The switch lever of a magnetic base sits in a hole in the front cover. This part, fixed to the lever from behind, stops a hand from pulling it out. Depths are from the base's front face, on the lever's axis.

- The cover's collar ends at 2.0 mm, and its hole is 17.5 mm in diameter.
- The lever's hub ends at 2.2 mm. The keeper lies against it, held by a central 2.2 mm tapping screw.
- Two prongs of the lever, each 2.85 x 5 mm and centred 3.83 mm either side of the axis, run on rearward to drive the rotor.
- The rotor's end face is at 3.8 mm. Its halves are opposite magnetic poles and must not be bridged. The slot between them, 5.1 mm wide and 6 mm deep, takes the prongs and the screw's head, which is 4.2 mm wide and 1.8 mm high.
- All this turns 93 degrees in a 20 mm bore, lightly oiled.
- 4,000 a year.

The keeper must be wider than 17.5 mm and still turn in a 20 mm bore, so it is a disc of 19.6 mm. It overlaps the cover's collar by about 1 mm and clears the bore by 0.2.

Only 1.6 mm of depth is free, which makes it 1.5 mm thick. Steel would be stronger, but it would lead flux from one half of the rotor to the other, so I mould it in glass-filled nylon.

Two slots let the prongs through with 0.1 mm of play on each side, and the screw hole is 2.4 mm. The mould's gate leaves a stub on the rim, which would scrape the bore. I put it on a flat 9 mm from the axis, 1 mm inside the bore, where the overlap is still 0.25 mm. The rim has 1 degree of draft.

CAD program (OpenSCAD, mm):

```openscad
// Lever keeper; z = 0 is the face against the hub, 2.2 mm behind the base's front face, and +Z points rearward.

$fn = 96;

DRAFT = 1;
MAGNET_T = 5;
TONGUE_W = 10.5;
FORK_W = 4.8;
KEEPER_D = 19.6;
KEEPER_T = 1.5;
KEEPER_SCREW = 2.2;
KEEPER_FLAT = 9; // from the axis

eps = 0.01;

module pockets() {
    for (side = [-1, 1])
        translate([side * (TONGUE_W + FORK_W) / 4, 0, -eps])
            linear_extrude(KEEPER_T + 2 * eps)
                offset(r = 0.2)
                    offset(delta = -0.2)
                        square([(TONGUE_W - FORK_W) / 2 + 0.2, MAGNET_T + 0.2], center = true);
}

module keeper() {
    difference() {
        cylinder(h = KEEPER_T, r1 = KEEPER_D / 2, r2 = KEEPER_D / 2 - KEEPER_T * tan(DRAFT));

        // keeps the gate's stub clear of the bore
        translate([KEEPER_FLAT, 0, 0])
            rotate([0, -DRAFT, 0])
                translate([0, -KEEPER_D / 2, -1])
                    cube([2, KEEPER_D, KEEPER_T + 2]);

        pockets();

        translate([0, 0, -eps])
            cylinder(h = KEEPER_T + 2 * eps, d = KEEPER_SCREW + 0.2);
    }
}

keeper();
```
